- Hinge pin on which a robot's wrist hangs from the tip of its arm.
- Distances along the pin from the middle plane; left is minus.
- Two tapered roller bearings in the arm: 35 mm bore, inner rings from 30 to 48 on either side. A lip seal outside the left one runs on 42 mm.
- Wrist ears: 42 mm bores from 62 to 96 on either side. The left ear's outer face is about 71 mm across and can take threads.
- From the right a sleeve slips over the pin, 35 mm inside, with its floor at 77. A shim fills what is left, and an M12 screw through the floor pulls sleeve and pin together to set the preload.
- Load about 10 kN across the pin. It must not turn in the ear.
- One per robot, 500 a year.

Everything on this pin goes on from one side, so it steps down once: 42 mm in the left ear and under the seal, then 35 mm through both bearings. The step at −48 mm is the shoulder for the left inner ring.

The 35 mm part ends at 76 mm, 1 mm short of the sleeve's floor. The shim there decides how far the M12 screw can draw the bearings together.

A 72 mm head, 6 mm thick, lies on the left ear. Four M6 screws on a 58 mm circle hold it, so the pin neither turns nor shifts.

Half the load, 5 kN, acts about 23 mm from the ear: 115 N m, or 16 MPa in 42 mm. The bearings set the size, then, not strength. The pin is turned from 42CrMo4 and ground on both diameters, for the fits and the seal.

The part in CadQuery (millimetres):

```python
"""Wrist shaft."""

import cadquery as cq

LEAD_IN = 0.8
PIVOT_D = 42
PIVOT_JOURNAL = 35

# Sizes from the middle plane
RINGS = 48
FORK = 96
HEAD = 72
RIM = 6
END = 76

TAP_DRILL, TAP_D = 10.2, 12
TAP_DEPTH, DRILL_DEPTH = 22, 27.25
HEAD_HOLE_D = 6.6
HEAD_BOLT_CIRCLE = 58

# Headed shaft with chamfered sharp edges
shaft = (
    cq.Workplane("XY", origin=(0, 0, -FORK - RIM))
    .circle(HEAD / 2)
    .extrude(RIM)
    .faces("<Z or >Z")
    .edges()
    .chamfer(LEAD_IN)
    .faces(">Z")
    .workplane()
    .circle((PIVOT_D - 0.02) / 2)
    .extrude(FORK - RINGS)
    .faces(">Z")
    .edges()
    .chamfer(LEAD_IN)
    .faces(">Z")
    .workplane()
    .circle((PIVOT_JOURNAL - 0.01) / 2)
    .extrude(RINGS + END)
    .faces(">Z")
    .edges()
    .chamfer(LEAD_IN)
)

# Tapped hole for the pivot screw, drilled deeper than its thread
shaft = (
    shaft.faces(">Z")
    .workplane()
    .cboreHole(TAP_DRILL, TAP_D, TAP_DEPTH, DRILL_DEPTH)
)

# Clearance holes through the head
result = (
    shaft.faces("<Z")
    .workplane()
    .polarArray(HEAD_BOLT_CIRCLE / 2, 45, 360, 4)
    .hole(HEAD_HOLE_D, RIM)
)
```
